Hot oil in a compressor passes a thermostat inside an aluminium block. A wax actuator moves the valve, and this part closes the bore and holds the actuator. Datum: the block's face, depth inward.

- The bore has an M36 × 1.5 thread to depth 17, behind a Ø38.4 recess 4 deep.
- The actuator has an M14 × 1.5 stud, 11 long. Its shoulder must seat at depth 14, on the bore's axis.
- It pushes back with 100 N.
- Oil at up to 11 bar and 110 °C must not leak.
- A fitter must be able to remove it with an adjustable spanner and refit it without resetting the valve.
- 600 are needed a year.

Refitting without adjustment means that a hard stop must set the depth. A hexagon head, 45 across flats and 10 high, bears on the block's face, and the threaded shank ends exactly 14 in, where the actuator seats.

It is turned from brass hexagon bar: the flats come with the stock, C360 cuts fast, and it does not gall in an aluminium thread.

The thread needs a relief under the head anyway. I make it 4 wide and Ø33.6, so that with the Ø38.4 recess it forms the O-ring's groove. The 2.4 mm gap squeezes a 3 mm cord by 20%, and no extra groove has to be cut.

The recess needs a lead-in. On the relief the ring stands at 33.6 + 2 × 3 = Ø39.6, 0.6 mm proud of the recess all round, and a square edge would cut it as the cap is screwed in. So I ask the block's designer for a cone at the mouth, from Ø40 down to Ø38.4 over a depth of 1.4. The oil presses the ring against the head, where its middle lies 1.5 deep, just past the cone, so the squeeze stays at 20%. The head, 45 across flats, covers the cone.

At 11 bar the oil pushes with 1.1 × π/4 × 38.4² = 1.3 kN. About 9 mm of full M36 thread carries that easily.

The M14 hole is blind, 17 deep in a total of 24, so oil cannot leak past the actuator's stud.

The part in CadQuery (millimetres):

```python
"""Thermostat cap. Its O-ring lies in the thread's relief; the wax capsule screws into its end. z = 0 is the block's face, and depth runs toward -z."""

from math import sqrt
import cadquery as cq

THERMO_THREAD = (36, 1.5)
THERMO_CAP_FLATS = 45
THERMO_CAP_T = 10
THERMO_CAP_L = 14
THERMO_SEAL = (38.4, 4)
CAPSULE_THREAD = (14, 1.5)


def stud(size, tip, shoulder, relief=3):
    """The profile of an outside thread, from its chamfered tip to the relief at its shoulder."""
    r, root = size[0] / 2, size[0] / 2 - 0.8 * size[1]
    way = 1 if tip > shoulder else -1
    last = shoulder + way * relief
    return [(r - 1, tip), (r, tip - way), (r, last), (root, last), (root, shoulder)]


def core(size):
    """The tap drill of a thread."""
    d, pitch = size
    return round(d - pitch + 0.01, 1) if d < 14 else round(4 * (d - pitch)) / 4


cap = (
    cq.Workplane("XZ")
    .polyline([(0, -THERMO_CAP_L), *stud(THERMO_THREAD, -THERMO_CAP_L, 0, THERMO_SEAL[1]), (0, 0)])
    .close()
    .revolve(360, (0, 0, 0), (0, 1, 0))
)
cap = cap.union(cq.Workplane("XY").polygon(6, 2 * THERMO_CAP_FLATS / sqrt(3)).extrude(THERMO_CAP_T))
cap = cap.faces("<Z").workplane().hole(core(CAPSULE_THREAD), THERMO_CAP_L + 2 * CAPSULE_THREAD[1])
cap = cap.faces("<Z").workplane().hole(CAPSULE_THREAD[0], THERMO_CAP_L)

result = cap
```
